A pipette's volume screw runs in this nut, which slides with each thumb stroke but must never turn. Datum is the underside of the fixed floor that stops it at the top.

At the datum the surrounding bore is 20.4 mm across. Three ribs stand in it at 90°, 180° and 270°, each 2.46 mm wide with its inner face 8.27 mm from the axis. Going down, the bore widens and the ribs thin by 0.5° a side. The floor has a 9 mm hole.

The screw is stainless, 1/4-40 UNS (0.635 mm pitch). At full volume its clip, 9 mm across, lies 13.3 mm below the datum, and its 8 mm shoulder 12.1 mm above. Between these stops the screw must make 20 turns.

A spring holds the nut up with 5 to 7 N. Stroke: up to 16.3 mm. Make 30,000 a year.

Height comes from the stops: they are 25.4 mm apart and 20 turns take 12.7 mm, so the nut is 12.7 mm high. That also gives 16 to 20 threads of engagement, which steadies the screw.

A solid cylinder would be thick and slow to cool. Instead a 10.4 mm hub carries a 2.8 mm flange at the top, where it meets the floor. The flange clears the bore by 0.2 mm. Its three slots clear the ribs by about 0.1 mm a side at the top, where the volume is set. They lie over 8 mm from the axis, so this play allows little rotation.

Acetal slides well on the ribs and on stainless steel. The body is injection moulded with a cored hole, then drilled and tapped. A moulded thread would carry the plastic's shrinkage into the pitch, and over so many threads the screw would bind. The gate sits on a flat cut 1 mm into the flange, clear of the bore.

The model, in build123d:

```python
"""Travelling nut, upright. Its underside is z = 0, which lies 12.7 mm below the datum when the nut rests against the floor.

Names that end in _Z are heights above the foot of the pipette's handle; the datum is at FLOOR_Z.
"""

from math import radians, tan
from build123d import *

DRAFT = 0.5
PLAY = 0.2
LEAN = tan(radians(DRAFT))
UP = (Align.CENTER, Align.CENTER, Align.MIN)
SCREW_D = 6.35
CONE_SEAT_Z = 15.5
BORE_R = 10.9
FLOOR_Z = 96.5
RIB_R, RIB_W, RIB_ANGLES = 8.6, 1.8, (90, 180, 270)
NUT_H, NUT_HUB_R, NUT_FLANGE_T = 2 * SCREW_D, 5.2, 2.8
DIGIT = 6.4
WHEELS = 3
WHEEL_Z = 31.2
PLATE_T = 1.8
LID_Z = WHEEL_Z + (WHEELS + 1) * DIGIT
RIB_Z = LID_Z + PLATE_T


def outline(points, plane=Plane.XZ):
    """A face through the points, on XZ (radius, height) of a round piece; a third number rounds that corner."""
    face = Face(Wire.make_polygon([p[:2] for p in points]))
    for u, v, r in (p for p in points if len(p) == 3):
        face = face.fillet_2d(r, [face.vertices().sort_by_distance((u, v))[0]])
    return plane * face


def bore_r(z):
    return BORE_R - (z - CONE_SEAT_Z) * LEAN


r, swell, under = bore_r(FLOOR_Z) - PLAY, (FLOOR_Z - RIB_Z) * LEAN, NUT_H - NUT_FLANGE_T
with BuildPart() as nut:
    revolve(outline([(SCREW_D / 2, 0), (NUT_HUB_R, 0), (NUT_HUB_R + 0.1, under, 0.6), (r, under), (r, NUT_H), (SCREW_D / 2, NUT_H)]), Axis.Z)
    for angle in RIB_ANGLES:
        with PolarLocations(RIB_R - swell - PLAY + 2, 1, angle):
            Box(4, RIB_W + 2 * swell + PLAY, NUT_H, align=UP, mode=Mode.SUBTRACT)
    split(bisect_by=Plane.YZ.offset(r - 1), keep=Keep.BOTTOM)  # a flat for the gate

result = nut.part
```
